- Floor inside the nose cover of a greenhouse carrier. It carries sensors and a junction box, and ties the cover to the frame.
- Datum: centreline, nose's front face, shelf's underside. x across, y rearward, z up.
- The cover's steel skin is 2 mm thick in front and leaves 716 mm inside width; the shelf is joined to it.
- The frame's flat face is at y = 144, from z = 51 to 79. M6 screws come from the frame at x = ±250, z = 65.
- Within x = ±174 the wall of a belly tray stands 1.5 mm ahead of that face, up to z = 45.
- Junction box on top: M4 threads at x = ±100, y = 100.
- Sensor brackets below: M4 threads at x = ±87.5, y = 13 and 35.
- Leads pass at x = ±108, y = 24 and x = ±275, y = 44; their plugs need 16 mm.
- Load: the nose, about 12 kg, and pushes against the frame.
- Damp; 150 a year.

The shelf has to be a floor and a bracket at once, so I fold both from one 2 mm DC01 sheet, 600 mm wide. The floor starts behind the front skin at y = 2. At the rear the sheet turns up to form two lugs, 95 mm wide, that lie flat on the frame's face at y = 144. A push on the nose reaches the frame through them, but not in a straight line: the floor's middle lies 50 mm below the flat face. So the push bends the lugs and pulls on the screws, which sit 14 mm above the face's lower edge, with 50 / 14 = 3.6 times its force in all. The two lugs have a section modulus of 2 × 95 × 2² / 6 = 127 mm³; at a yield of about 200 MPa they bend for good from a push of about 0.5 kN. The brief gives no figure for the push, so it must be settled before the shelf is made: above 0.5 kN the lugs need stiffening, with gussets to the floor on both sides of each nut.

Two millimetres is too thin to tap, and nobody can hold a nut inside the closed nose. Pressed-in clinch nuts solve both: 8.7 mm holes for M6 in the lugs and six of 5.4 mm for M4 in the floor. The lugs reach 14 mm above their nuts' centres.

Four 16 mm holes pass the leads with their plugs on. Between the lugs the flange is cut away, and the floor's edge steps 16 mm forward.

CAD program (build123d, mm):

```python
"""Nose shelf."""

import math
from build123d import *

DECK_END = 740
NOSE_L = 140
SKIN = 2
SIDES = (1, -1)
FRAME_END = 736
TUBE = 40
CROSS_Z = 165
LONG_Z = CROSS_Z + TUBE
SHELF_Z = 160
SHELF_W, LUG_X, LUG_Z = 600, 250, LONG_Z + TUBE / 2
FINDER_X = 108
FINDER_Y = 24
FINDER_W = 13
FINDER_SCREW = 11
FINDER_FOOT = 14
PIPE_SENSOR_Y = 44
JUNCTION_Y = 100
JUNCTION_SCREW = 100
GROMMET_HOLE = 16  # passes an M12 plug
GAUGE = 550
CLINCH = {4: (5.4, 7.9, 2), 6: (8.7, 11, 4)}  # shank, body, height
Y = Vector(0, 1, 0)
Z = Vector(0, 0, 1)
CUT = Mode.SUBTRACT


def sketch(corners, plane=Plane.XY):
    """A face through corners (u, v), or (u, v, radius) where the corner is round."""
    runs = []
    for before, here, after in zip([corners[-1], *corners], corners, [*corners[1:], corners[0]]):
        p = Vector(*here[:2])
        a, b = (Vector(*before[:2]) - p).normalized(), (Vector(*after[:2]) - p).normalized()
        r, half = here[2] if len(here) > 2 else 0, math.radians(a.get_angle(b)) / 2
        runs.append([p + a * (r / math.tan(half)), p + (a + b).normalized() * (r / math.sin(half) - r), p + b * (r / math.tan(half))] if r else [p])
    edges = []
    for run, following in zip(runs, [*runs[1:], runs[0]]):
        if len(run) == 3:
            edges.append(Edge.make_three_point_arc(*run))
        if (following[0] - run[-1]).length > 1e-6:
            edges.append(Edge.make_line(run[-1], following[0]))
    return plane * Face(Wire(edges))


def prism(corners, plane, start, end, mode=Mode.ADD):
    """Extrudes a sketch along its plane's normal."""
    extrude(sketch(corners, plane.offset(start)), end - start, dir=plane.z_dir, mode=mode)


def oblong(w, h, r=0, at=(0, 0)):
    return [(at[0] + a * w / 2, at[1] + b * h / 2, r) for a, b in ((1, 1), (-1, 1), (-1, -1), (1, -1))]


def folded(line, t, r):
    """The section of a sheet whose middle follows the line, with inner bend radius r."""
    points = [Vector(*p) for p in line]
    normals = [Z.cross((b - a).normalized()) for a, b in zip(points, points[1:])]
    faces = []
    for side in SIDES:
        face = []
        for p, a, b in zip(points, [normals[0], *normals], [*normals, normals[-1]]):
            q, turn = p + (a + b) * (side * t / 2 / (1 + a.dot(b))), a.cross(b).Z
            face.append((q.X, q.Y, 0 if abs(turn) < 1e-9 else r if turn * side > 0 else r + t))
        faces.append(face)
    return faces[0] + faces[1][::-1]


def about(size, at=0):
    return at - size / 2, at + size / 2


def pegs(spots, way, d, length, mode=Mode.ADD):
    with Locations([Plane(spot, z_dir=way) for spot in spots]):
        Cylinder(d / 2, length, align=(Align.CENTER, Align.CENTER, Align.MIN), mode=mode)


def holes(spots, way, d, depth):
    pegs(spots, way, d, depth, CUT)


def shelf(length):
    """A floor across the cap, with two upturned lugs that are screwed to the frame"""
    back, high = length + DECK_END - FRAME_END, LUG_Z - SHELF_Z
    prism(folded([(SKIN, SKIN / 2), (back - SKIN / 2, SKIN / 2), (back - SKIN / 2, high + 14)], SKIN, SKIN), Plane.YZ, *about(SHELF_W))
    prism(oblong(2 * LUG_X - 90, 40, 5, (0, back + 4)), Plane.XY, 0, high + 14, CUT)
    holes([(s * LUG_X, back, high) for s in SIDES], -Y, CLINCH[6][0], SKIN)
    holes([(s * JUNCTION_SCREW, JUNCTION_Y, 0) for s in SIDES], Z, CLINCH[4][0], SKIN)


FINDER_FEET = [(s * (FINDER_X - FINDER_W / 2 - FINDER_FOOT), FINDER_Y + k * FINDER_SCREW) for s in SIDES for k in SIDES]

with BuildPart() as part:
    shelf(NOSE_L)
    holes([(*spot, 0) for spot in FINDER_FEET], Z, CLINCH[4][0], SKIN)
    holes([(s * FINDER_X, FINDER_Y, 0) for s in SIDES], Z, GROMMET_HOLE, SKIN)
    holes([(s * GAUGE / 2, PIPE_SENSOR_Y, 0) for s in SIDES], Z, GROMMET_HOLE, SKIN)

result = part.part
```
